Body of a shaker's fold-down door, 800 a year. Datum, door shut: x from the middle, y back from the cabinet's front, z from the bench.

- A 16 mm wide gasket meets it at y = -14 mm; outer edges x = ±478.5, z = 215 and 637.
- Front glass, 1,070 x 435 mm, covers it at y = -58, from z = 215.
- Window 590 x 240 mm, centred at z = 430; an inner pane laps it by 15 mm.
- Hinge leaf below, at z = 215: 4 mm rivets at y = -28, x = ±70, ±210, ±350.
- M5 fixings: tray rails x = ±330, z = 286, 426, 566, 591.75; arms x = ±432, z = 257, 353; front plate x = ±308, z = 255, 600.
- M4 magnet studs x = ±492, z = 600; 12 mm cable grommet x = 494, z = 232.
- Open, it carries a 19.5 kg tray, load included; each arm is pulled with 470 N.
- Springs balance the door's weight, so keep it light.

A door that hangs on springs should be light, so the shell is 2 mm aluminium 5052-H32. It weighs about 2.4 kg. In steel it would be 4.6 kg heavier, and with its centre 0.22 m from the hinge that is another 10 N m for the springs.

One laser-cut blank is bent into a box, 44 mm deep and open to the front. The four walls fill the depth between gasket and glass and stiffen the sheet around the large window. The shell is powder coated after its inner parts are welded in.

The rear sheet stays flat for the gasket, except along the bottom, where the bend rounds it off under the gasket's lowest 4 mm; the other 12 mm lie on flat sheet. Every hole lies inside or outside the gasket's ring, none beneath it.

An M5 thread would have only two and a half turns in 2 mm of aluminium, too few for the tray and arms. The sixteen M5 places are therefore 5.5 mm clearance holes, and the threads lie in stronger parts. The hinge rivets go through the lower wall.

The part in OpenSCAD (millimetres):

```openscad
// Door shell.

$fn = 96;

// clearance holes
CLEAR_M4 = 4.5;
CLEAR_M5 = 5.5;
HALF = 535;
TOP = 650;
DOOR_Z = 215;
DOOR_BACK = -14;
DOOR_T = 2;
RIB_D = 40;
DOOR_MID = (DOOR_Z + TOP) / 2;
FACE_BACK = DOOR_BACK - DOOR_T - RIB_D;
FACE_Y = FACE_BACK - DOOR_T;
WINDOW_X = 295;
WINDOW_Z = 430;
WINDOW_H = 240;
HANDLE_Z = 600;
HINGE_R = 4;
HINGE = [-HINGE_R, DOOR_Z - HINGE_R];
HINGE_RIVETS = [for (k = [-3:2]) [140 * k + 70, HINGE[0] - 24]];
RAIL_X = 330;
RAIL_Z = 426;
RAIL_SCREWS = [-140, 0, 140];
CATCH = [492, 600];
ARM_SCREWS = [[432, 257], [432, 353]];
RIB_X = 308;
FACE_STUDS = both([[RIB_X, 255], [RIB_X, HANDLE_Z]]);  // the face comes off with glass, handle and display
CENTRE_Y = 292;
OFFSET = 12.5;
TABLE_Y = CENTRE_Y + OFFSET;
TRAY_Y = 235;
TRAY_TRAVEL = 450;
RAIL_STOP = HINGE[0] + HINGE[1] + TRAY_TRAVEL + TRAY_Y - TABLE_Y + 4.25;  // a screw head on each rail ends the tray's travel
DOOR_GROMMET = [494, 232];
GROMMET_D = 12;
RAIL_FIXINGS = both([for (z = RAIL_SCREWS) [RAIL_X, RAIL_Z + z]]);
RAIL_STOPS = both([[RAIL_X, RAIL_STOP]]);

t = DOOR_T;
eps = 0.1;

// Each place and its mirror image across x = 0, the left one first.
function both(places) = [for (p = places) for (side = [-1, 1]) [side * p[0], p[1]]];

// A rectangle from y = low to y = high, with its two high corners rounded.
module round_top(width, low, high, r) {
    hull() {
        for (side = [-1, 1])
            translate([side * (width / 2 - r), high - r])
                circle(r);
        translate([-width / 2, low])
            square([width, high - r - low]);
    }
}

// Section of the folded sheet, open towards the face; inside radius of one thickness.
module channel(width) {
    difference() {
        round_top(width, FACE_Y, DOOR_BACK, 2 * t);
        round_top(width - 2 * t, FACE_Y - 1, DOOR_BACK - t, t);
    }
}

// Extrudes an x-z sketch through the back sheet.
module through_back() {
    translate([0, DOOR_BACK + eps, 0])
        rotate([90, 0, 0])
            linear_extrude(t + 2 * eps)
                children();
}

module back_holes(places, d) {
    through_back()
        for (p = places)
            translate(p)
                circle(d = d);
}

difference() {
    union() {
        // back with side flanges
        translate([0, 0, DOOR_Z + 2.5 * t])
            linear_extrude(TOP - DOOR_Z - 5 * t)
                channel(2 * HALF);

        // back with bottom and top flanges
        translate([0, 0, DOOR_MID])
            rotate([0, -90, 0])
                linear_extrude(2 * HALF - 5 * t, center = true)
                    channel(TOP - DOOR_Z);

        // side flanges, lengthened into the corners
        for (side = [-1, 1])
            translate([side * (HALF - t / 2), (FACE_Y + DOOR_BACK) / 2 - 1.5 * t, DOOR_MID])
                cube([t, DOOR_BACK - FACE_Y - 3 * t, TOP - DOOR_Z - 2.4 * t], center = true);
    }

    // window
    through_back()
        translate([0, WINDOW_Z])
            square([2 * WINDOW_X, WINDOW_H], center = true);

    back_holes(concat(RAIL_FIXINGS, RAIL_STOPS, FACE_STUDS, both(ARM_SCREWS)), CLEAR_M5);
    back_holes(both([CATCH]), CLEAR_M4);
    back_holes([DOOR_GROMMET], GROMMET_D);

    // hinge rivets
    for (p = HINGE_RIVETS)
        translate([p[0], p[1], DOOR_Z - eps])
            cylinder(d = 4.1, h = t + 2 * eps);
}
```
